On the nose of a toy drone stands a small head that senses walls. You design its upper shell.

Datum: the sensor board's top face on the receiver's axis; x right, y aft, z up. The lower shell meets yours at z = 3.6. Its outline there is a body through (±8.5, -22), (±12.2, -4) and (±6, 15), with side lobes out to x = ±16.5 between y = 2.5 and 10.5. A raised front plate, 17 mm wide at the seam, stands out to y = -22.6, and the lower halves of two 2.4 mm nubs a side, at y = -8.7 and -2.5, reach x = ±13.6. Four infrared emitters lie in that plane in sleeves 3.6 mm across and 5.4 mm long, with tips at (0, -21.9), (0, 14.6) and (±16.1, 6.5). The receiver is 4.6 mm across, domed, with its top at z = 18.6. It must look out, yet see no light from the emitters inside. The board has 1.6 mm holes at (-3.6, -10) and (0, 5.2), reached from below.

A hard landing shakes it with ten times its weight. Dry outdoor use; 100,000 a year.

Stray light is the main problem. A tube with a 6.2 mm bore hangs from the roof and stands on the board around the receiver, so light inside the head can't reach it. The plastic must be coloured with carbon black, as plain or dyed ABS lets infrared through. Near the top the bore tapers to 5.0 mm, which guides the dome into its hole during blind assembly.

The shell is injection-moulded ABS, 0.9 mm thick, with 0.5 mm radii inside. The loads are tiny, so stiffness in handling decides the wall.

The seam runs through the emitters' axes. Each shell then holds half of every sleeve in an open half-bore of 3.7 mm, without slides in the mould.

Two 3.2 mm bosses reach down to the board's holes. Screws from below clamp the board and both shells at once, and the top stays free of screw heads. A grooved crest at the back and two small nubs a side are styling. A solid crest would be up to 3.5 mm thick, almost four times the shell's wall, and its faces would sink as it cools. So it is hollow from below, with side walls of 0.9 mm; its top is 0.9 mm thick under the grooves and 1.4 mm between them. The bosses would sink the roof as well if they were solid above their 5 mm pilot holes, as they are 3.5 mm across where they meet it. They are cored from above with blind holes, 1.9 mm wide at the bottom and 2.1 mm at the top, that end 0.9 mm short of the pilot holes. This leaves walls of 0.7 mm; the price is two small holes in the top.

The model, in FreeCAD:

```python
"""Head top, in the whole drone's coordinates: the brief's datum lies at (0, -22, 162.4)."""

import math
import FreeCAD as App
import Part
from FreeCAD import Vector

WALL = 1.0
THIN = 0.9
DRAFT = 0.6
CORNER_R = 0.5
SCREW_SIZES = {1.7: dict(pilot=1.3, clear=1.9, head=3.6, boss=3.6), 1.4: dict(pilot=1.1, clear=1.6, head=3.0, boss=3.2)}
HEAD_LOW = 156
HEAD_SEAM = 166
HEAD_CORNERS = [(8.5, -44, HEAD_SEAM), (11.3, -37, HEAD_SEAM), (12.2, -26, HEAD_SEAM), (11, -12, HEAD_SEAM), (6, -7, HEAD_SEAM),
                (7.6, -43.8, 169.5), (5.4, -43.7, 172), (5.8, -39, 175), (6.5, -29, 178), (6, -14, 179), (4, -8.5, 175),
                (7, -43.2, HEAD_LOW), (7.6, -16, HEAD_LOW), (4, -8, 160)]
LOBE_CORNERS = [(10, -27, HEAD_SEAM), (16.5, -19.5, HEAD_SEAM), (16.5, -11.5, HEAD_SEAM), (9, -8.5, HEAD_SEAM),
                (14, -18, 173), (14, -12.5, 173), (5, -21, 177.6), (5, -13.5, 178), (13, -18, 161.5), (13, -12.5, 161.5), (6, -21, 157), (6, -14, 157)]
FACE_Y, FACE_OUTLINE, FACE_RING = -44.6, [(5.2, 171.7), (7.4, 169.4), (8.5, HEAD_SEAM), (5.6, 160)], 6.2  # the raised plate round the front emitter: x, z
EMITTERS = [((0, -43.9, HEAD_SEAM), (0, -1, 0)), ((0, -7.4, HEAD_SEAM), (0, 1, 0)), ((16.1, -15.5, HEAD_SEAM), (1, 0, 0)), ((-16.1, -15.5, HEAD_SEAM), (-1, 0, 0))]  # tip, way
EMITTER_LENGTH = 4.6
EMITTER_SLEEVE = (3.6, 5.4)
RECEIVER_Y = -22
RECEIVER_D = 4.6
WELL_D = 6.2
SENSOR_Z = 161.6
SENSOR_T = 0.8
HEAD_SCREWS = [(-3.6, -32), (0, -16.8)]
NUB_YS, NUB_X, NUB_D = (-30.7, -24.5), 13.6, 2.4
CREST_HALF, CREST_Y, CREST_Z, CREST_GROOVES = 3.8, (-15, -9.5), 180.2, (-1.5, 0, 1.5)


def tan(degrees):
    return math.tan(math.radians(degrees))


UP = Vector(0, 0, 1)
RIGHT, AFT = Vector(1, 0, 0), Vector(0, 1, 0)


def pin(at, way, d, length, draft=0.0):
    """A peg or core pin, d across at its foot, that narrows by the draft."""
    if draft:
        return Part.makeCone(d / 2, d / 2 - length * tan(draft), length, at, way)
    return Part.makeCylinder(d / 2, length, at, way)


def boss(at, way, length, size, name="boss"):
    """A screw's boss or counterbore, growing from its working face."""
    return pin(at, way, SCREW_SIZES[size][name], length, -DRAFT)


def bore(at, way, length, size, name):
    return pin(at, way, SCREW_SIZES[size][name], length)


def polygon(points):
    """A closed wire on these points."""
    return Part.makePolygon([Vector(*p) for p in points + points[:1]])


def placed(shape, at, way):
    """The shape with its origin moved to a point and its z axis turned to a direction."""
    return shape.transformed(App.Placement(at, App.Rotation(UP, way)).toMatrix())


def beyond(at, way):
    """A block that fills the space on the far side of a plane."""
    return placed(Part.makeBox(600, 600, 300, Vector(-300, -300, 0)), at, way)


def rib(xs, ys, root, tip, draft=DRAFT):
    """A drafted block with the given sizes at its root."""
    ends = [polygon([(xs[0] + k, ys[0] + k, z), (xs[1] - k, ys[0] + k, z), (xs[1] - k, ys[1] - k, z), (xs[0] + k, ys[1] - k, z)])
            for z, k in ((root, 0), (tip, abs(tip - root) * tan(draft)))]
    return Part.makeLoft(ends, True, True)


def turned(profile, at, way=UP):
    """A profile of (radius, height) turned about an axis through the given point."""
    face = Part.Face(polygon([(r, 0, h) for r, h in profile]))
    return placed(face.revolve(Vector(0, 0, 0), UP, 360), at, way)


def faceted(facets, inset=0.0):
    """The convex body that lies behind all facets."""
    body = Part.makeBox(120, 200, 220, Vector(-60, -100, 0))
    for at, normal in facets:
        body = body.cut(beyond(at - normal * inset, normal))
    return body.Solids[0]


def hull(corners):
    """The facets, as point and normal, of the symmetric convex body on these corners."""
    points = [Vector(s * x, y, z) for x, y, z in corners for s in (1, -1)]
    middle, found = sum(points, Vector()) * (1 / len(points)), []
    for i, a in enumerate(points):
        for j in range(i + 1, len(points)):
            for c in points[j + 1:]:
                normal = (points[j] - a).cross(c - a)
                if normal.Length < 1e-6:
                    continue
                normal = normal * (math.copysign(1, normal.dot(a - middle)) / normal.Length)
                if all(normal.dot(p - a) < 1e-6 for p in points) and all((normal - n).Length > 1e-6 for _, n in found):
                    found.append((a, normal))
    return found


def head_hull(inset=0.0):
    return faceted(hull(HEAD_CORNERS), inset).fuse(faceted(hull(LOBE_CORNERS), inset)).removeSplitter()


def head_room():
    """Its corners are rounded."""
    return [faceted(hull(corners), THIN + CORNER_R).makeOffsetShape(CORNER_R, 1e-4, inter=True)
            for corners in (HEAD_CORNERS, LOBE_CORNERS)]


def emitter_seats():
    """Half of each lies in either half of the head: a bore for the sleeve, and a recess in the skin."""
    r = EMITTER_SLEEVE[0] / 2 + 0.05
    front = [(FACE_RING / 2, 3), (FACE_RING / 2, 0.4), (FACE_RING / 2 - 0.3, 0.1), (r, 0.1)]
    others = [(r + 1, 3), (r + 1, 0.7), (r, 0.2)]
    return [turned([(0, 3), *(others if n else front), (r, -EMITTER_LENGTH), (0, -EMITTER_LENGTH)], Vector(*tip), Vector(*way))
            for n, (tip, way) in enumerate(EMITTERS)]


def head_half(way):
    outline = FACE_OUTLINE + [(-x, z) for x, z in FACE_OUTLINE[::-1]]
    plate = Part.Face(polygon([(x, FACE_Y + 2.5, z) for x, z in outline])).extrude(AFT * -2.5)
    plate = plate.cut(beyond(Vector(0, FACE_Y, HEAD_SEAM), way * tan(1) - AFT))
    nubs = [turned([(0, -3), (NUB_D / 2, -3), (NUB_D / 2, -0.4), (NUB_D / 2 - 0.4, 0), (0, 0)], Vector(s * NUB_X, y, HEAD_SEAM), RIGHT * s)
            for y in NUB_YS for s in (1, -1)]
    half = head_hull().multiFuse([plate, *nubs]).removeSplitter()
    half = half.cut([*head_room(), *emitter_seats()])
    return half.cut(beyond(Vector(0, 0, HEAD_SEAM), way * -1)).removeSplitter()


def receiver_well(wall=0.0):
    """It stands on the sensor board; its cone leads the receiver's dome into the hole."""
    r, dome = WELL_D / 2, RECEIVER_D / 2 + 0.15
    profile = [(r + wall, 0), (r + wall + 0.2, 19)] if wall else [(r, 0), (r - 0.1, 9), (dome + 0.1, 11.5), (dome, 19)]
    return turned([(0, 0), *profile, (0, 19)], Vector(0, RECEIVER_Y, SENSOR_Z + SENSOR_T))


inner_hull = head_hull(WALL / 2)
top = head_half(UP)
crest = rib((-CREST_HALF, CREST_HALF), CREST_Y, 175.5, CREST_Z, draft=10).cut(inner_hull)
top = top.fuse(crest).removeSplitter()
top = top.cut([rib((x - 0.25, x + 0.25), (CREST_Y[0] - 1, CREST_Y[1] + 1), CREST_Z, CREST_Z - 0.5, draft=10) for x in CREST_GROOVES])
# The crest is hollow, with walls of THIN; the hollow starts 1.5 mm below the crest's root, in the head's room
k = THIN / math.cos(math.radians(10)) - 1.5 * tan(10)
top = top.cut(rib((k - CREST_HALF, CREST_HALF - k), (CREST_Y[0] + k, CREST_Y[1] - k), 174, CREST_Z - 0.5 - THIN, draft=10))
feet = [Vector(x, y, SENSOR_Z + SENSOR_T) for x, y in HEAD_SCREWS]
top = top.multiFuse([s.common(inner_hull) for s in (receiver_well(THIN), *(boss(foot, UP, 20, 1.4) for foot in feet))]).removeSplitter()
top = top.cut([receiver_well(), *(bore(foot, UP, 5, 1.4, "pilot") for foot in feet)])
top = top.cut([pin(foot + UP * (5 + THIN), UP, 1.9, 20, -DRAFT) for foot in feet])  # these core the bosses from above

result = top.removeSplitter()
Part.show(result)
```
